The turning base of a robot has a hollow reducer with cables through its middle. A motor beside it drives the reducer's input sleeve through one gear pair. Design the large gear. Heights are from the sleeve's end face.

- The sleeve has a centring spigot 124 mm across and 6 mm high, and eight M8 threads on a 148 mm circle.
- The pinion has 22 straight teeth of module 3 at 20°. Its axis is 156 mm away, and its teeth reach from −1 to 27 mm.
- Peak torque on the large gear is 240 N m, at up to 890 rpm, with frequent reversals and little backlash.
- The gear room is 272 mm across and 28 mm high, and filled with grease.
- Screws must go in from the side away from the sleeve.
- One per robot, 60 robots a year.

Centre distance and module fix the count: 2 × 156 / 3 − 22 = 82 teeth, 252 mm over the tips. That leaves 10 mm all round in the gear room.

The rim is 25 mm wide and lies within the pinion's teeth. The tooth force is 240 / 0.123 = 1,950 N, which is light for that width. Reversals and wear ask for hard flanks, so the gear is 16MnCr5, turned, hobbed and case-hardened. Its bore is ground afterwards to run true on the spigot. The teeth are thinned by only 0.06 mm, to keep backlash small. Hardening can warp a ring of this size by 0.1 mm or more, so the hob leaves stock on the flanks, and they are ground last, true to the bore.

Screw heads on top of a 25 mm gear would reach 33 mm and hit the ceiling at 28 mm. A recess 200 mm across and 9 mm deep therefore leaves a 16 mm web, and the 8 mm heads sit below the rim. About 19 mm of rim remains under the tooth roots.

The part in FreeCAD (millimetres):

```python
"""Centre gear."""

import math
import FreeCAD as App
import Part
from FreeCAD import Vector


def ring(circle, count, phase=0.5):
    """Spots evenly spaced on a bolt circle."""
    return [polar(circle / 2, 360 * (k + phase) / count) for k in range(count)]


def polar(r, angle):
    return r * math.cos(math.radians(angle)), r * math.sin(math.radians(angle))


CLEARANCE = {3: 3.4, 4: 4.5, 5: 5.5, 6: 6.6, 8: 9, 10: 11, 12: 13.5, 16: 17.5, 20: 22}  # ISO 273 medium

module, teeth, bore, length, recess = 3, 82, 124, 25, 200
thin = 0.02  # what the teeth lack, times the module
size, grip, spots = 8, 16, ring(148, 8)
pitch_radius = module * teeth / 2


def flank(module, radius, teeth, thin):
    """Radius and half angle of an involute tooth, from root to tip."""
    pressure = math.radians(20)
    base, root = radius * math.cos(pressure), radius - 1.25 * module
    half = math.pi / 2 / teeth - thin * module / 2 / radius + math.tan(pressure) - pressure
    radii = [root + 2.25 * module * k / 5 for k in range(6)]
    rolls = [math.acos(min(base / r, 1)) for r in radii]
    return [(r, half - math.tan(roll) + roll) for r, roll in zip(radii, rolls)]


def spline(points):
    curve = Part.BSplineCurve()
    curve.interpolate(points)
    return curve.toShape()


def line(start, end):
    return Part.LineSegment(start, end).toShape()


def tooth_section():
    side, edges, step = flank(module, pitch_radius, teeth, thin), [], 360 / teeth
    for k in range(teeth):
        up, down, following = (
            [Vector(*polar(r, n * step + sign * math.degrees(a)), 0) for r, a in side]
            for n, sign in ((k, -1), (k, 1), (k + 1, -1))
        )
        edges += [spline(up), line(up[-1], down[-1]), spline(down[::-1]), line(down[0], following[0])]
    return Part.Face(Part.Wire(edges))


def opening():
    """The turned bore and recess, with chamfered mouths and a rounded recess corner."""
    b, r, c = bore / 2, recess / 2, 0.5
    before = [(0, 0), (b + c, 0), (b, c), (b, grip - c), (b + c, grip), (r - c, grip)]
    after = [(r, grip + c), (r, length - c), (r + c, length), (0, length), (0, 0)]
    before = [Vector(x, 0, z) for x, z in before]
    after = [Vector(x, 0, z) for x, z in after]
    crown = Vector(r - c + c * math.sqrt(0.5), 0, grip + c - c * math.sqrt(0.5))
    edges = [line(p, q) for p, q in zip(before, before[1:])]
    edges.append(Part.Arc(before[-1], crown, after[0]).toShape())
    edges += [line(p, q) for p, q in zip(after, after[1:])]
    return Part.Face(Part.Wire(edges)).revolve(Vector(0, 0, 0), Vector(0, 0, 1), 360)


wheel = tooth_section().extrude(Vector(0, 0, length))
wheel = wheel.cut(opening())
for x, y in spots:
    wheel = wheel.cut(Part.makeCylinder(CLEARANCE[size] / 2, grip + 2, Vector(x, y, -1)))

result = wheel
Part.show(result)
```
